This plate closes a grinder's hollow column and carries the drive of its vertical slide. Take the feed screw's axis as zero, x forward, y to the left as you look forward.

The column's walls stand below, from x = −544 to −79 and 720 mm wide. The bearing housing sits on top at zero: a 140 mm flange with four M8 screws on a 122 mm circle, at 45° and every 90° on. Under it a retaining ring, 76 mm across, hangs 8 mm down. Bellows, 500 mm wide, fasten underneath and reach x = 59. A rubber buffer with an M8 stud screws in from below at x = −9, y = 80. Leads leave the column through a 60 mm grommet hole at x = −159, y = −200.

The screw can push or pull with 8 kN. Grinding dust falls from above. Ten a year.

The drive hangs 79 mm in front of the column, so the lid has to be a bracket as well. I cut both as one 15 mm S235 plate by laser, weld it to the column's walls and paint it, all but the threads and the housing's seat. Welding leaves that seat out of true, and the feed screw hangs from it. So I set the housing on steel foil, laid round its four screws, until the screw runs parallel to the slide's rails, within 0.05 mm over the travel, before the slide is driven. Over 350 mm of travel that allows 0.012 mm between screws 86 mm apart, so the foil goes in by steps of 0.01 mm.

Over the column it measures 465 × 720 mm, flush with the walls. In front, a tongue 500 mm wide covers the bellows and runs to x = 72, 2 mm past the housing's flange.

At the column's front the full 8 kN bends the tongue with 8,000 × 0.079 = 632 N m. The housing's screws stand 86 mm apart, and from them the load spreads to about 240 mm of the tongue's width there, not to all 500. On 240 × 15 mm that is 70 MPa, under a third of S235's yield, and the tongue itself gives about 0.09 mm at the screw. So no ribs are needed, and the space below stays free for the slide.

A 78 mm hole clears the bearing's ring. The four M8 threads for the housing and the one for the buffer are tapped in the plate, 15 mm deep, so there are no nuts inside the bellows.

The cable hole's grommet is open, 54 mm inside, and only two leads of 9 and 10 mm pass through, so grinding dust would fall into the column. I close it with a plug of neoprene foam, 60 mm across and 30 mm thick, slit for the leads and squeezed in round them before the grinder runs. Foil and foam are fitted at assembly, so the model below is the plate alone.

CAD program (CadQuery, mm):

```python
"""Column top."""

import cadquery as cq

CABLE_WAY = 60
COLUMN_W = 720
COLUMN_BACK = -1255
COLUMN_FRONT = -790
TOP_T = 15
TOP_CABLE_AT = (-870, -200)
WAY = (60, 60)
WAY_SKIM = 1
WAY_Y = 170
WAY_TIE = (2 * WAY_Y + WAY[1], 80, 20)
WAY_X = COLUMN_FRONT + WAY_TIE[2]
GUIDE_X = WAY_X + WAY[0] - WAY_SKIM
SLIDE_W = 500
FEED_BUFFER = (40, 35, 8)
FEED_BUFFER_AT = (-720, 80)
FEED_RING = (76, 8)
FEED_FLANGE = (140, 12)
FEED_PCD = 122


back, front, face, w, s = COLUMN_BACK - GUIDE_X, COLUMN_FRONT - GUIDE_X, FEED_FLANGE[0] / 2 + 2, COLUMN_W / 2, SLIDE_W / 2
top = (
    cq.Workplane("XY")
    .polyline([(back, -w), (front, -w), (front, -s), (face, -s), (face, s), (front, s), (front, w), (back, w)])
    .close()
    .pushPoints([(0, 0)])
    .circle(FEED_RING[0] / 2 + 1)
    .pushPoints([(TOP_CABLE_AT[0] - GUIDE_X, TOP_CABLE_AT[1])])
    .circle(CABLE_WAY / 2)  # a foam plug closes the grommet round the leads
    .polarArray(FEED_PCD / 2, 45, 360, 4)
    .circle(8 / 2)  # M8; the seat round them stays bare, for the housing's shims
    .pushPoints([(FEED_BUFFER_AT[0] - GUIDE_X, FEED_BUFFER_AT[1])])
    .circle(FEED_BUFFER[2] / 2)
    .extrude(TOP_T)
)

result = top
```
